A roller brush turns at 200 rpm in a constant spray of water. Its core is an aluminium tube, 40 mm outside and 36 mm inside, with a 5.5 mm hole through one wall 9 mm from the end. At the end away from the drive, something must carry the tube in a bought bearing with a 15 mm bore and set screws, which lies between 7.5 and 25 mm beyond the tube's end, with its balls at 18.5 mm. Behind it is an 8 mm end plate with an 18 mm hole; a snap-in cap reaches 2.5 mm into this from outside, which leaves 5.5 mm more. The load is about 50 N across the axis, with almost no torque at the bearing. The head of a screw in the tube's hole also keys the brush's plastic core, and may take all of the motor's torque, which is 5 N m rated and 10 N m at its peak. Thirty are needed a year.

The bearing sets the 15 mm diameter, not the load: 50 N at the bearing's balls, 15.5 mm from the collar, gives 0.78 N m, or 2.3 MPa. Spray and the bearing's set screws call for stainless steel, and all the faces are round, so it is turned from 304 bar.

A plug, 35.7 mm across and 26 mm long, goes into the tube. The 0.3 mm of play leaves a film for epoxy, which takes up the play and seals the joint. A collar, 40 mm across and 3 mm thick, stops on the tube's end and sets the depth; it stays 4.5 mm clear of the bearing. The journal reaches 29 mm beyond the tube, so it fills the bearing and ends 4 mm inside the plate's hole, 1.5 mm short of the cap. An M5 cross thread, 9 mm behind the collar's seat, meets the hole in the tube for a screw that secures the glued joint and keys the brush. The peak of 10 N m at its head, 22 mm from the axis, is 455 N, or 32 MPa of shear in the M5; the glue sees 0.19 MPa.

The model, in CadQuery:

```python
"""Idle journal."""

import cadquery as cq

END_Y, END_T = 745, 8
CORE_D, CORE_WALL, CORE_L = 40, 2, 1440  # the roller's tube
PLUG_L, PLUG_PLAY = 26, 0.3  # the journals' ends in the tube
JOURNAL_D = 15
JOURNAL_TAP = 12
PITCH = {2: 0.4, 3: 0.5, 4: 0.7, 5: 0.8, 6: 1, 7: 1, 8: 1.25, 12: 1.75}  # metric coarse threads


def tapped(body, plane, d, depth):
    """Blind threads, the core drilled three pitches deeper."""
    core = plane.circle((d - PITCH[d]) / 2).extrude(-(depth + 3 * PITCH[d]), combine=False)
    thread = plane.circle(d / 2).extrude(-depth, combine=False)
    return body.cut(thread).cut(core)


CORE_SCREW_Y = CORE_L / 2 - 9
JOURNAL_L = END_Y + END_T / 2 - CORE_L / 2
COLLAR_T, JOURNAL_SCREW_Z = 3, CORE_SCREW_Y - CORE_L / 2

plug = cq.Workplane("XY").circle((CORE_D - 2 * CORE_WALL - PLUG_PLAY) / 2).extrude(-PLUG_L)
journal = cq.Workplane("XY").circle(JOURNAL_D / 2).extrude(JOURNAL_L)
collar = cq.Workplane("XY").circle(CORE_D / 2).extrude(COLLAR_T)

part = plug.union(journal).faces("<Z or >Z").edges().chamfer(1).union(collar)
screw = cq.Workplane("YZ", origin=(CORE_D / 2 - CORE_WALL, 0, JOURNAL_SCREW_Z))
part = tapped(part, screw, 5, JOURNAL_TAP)

result = part
```
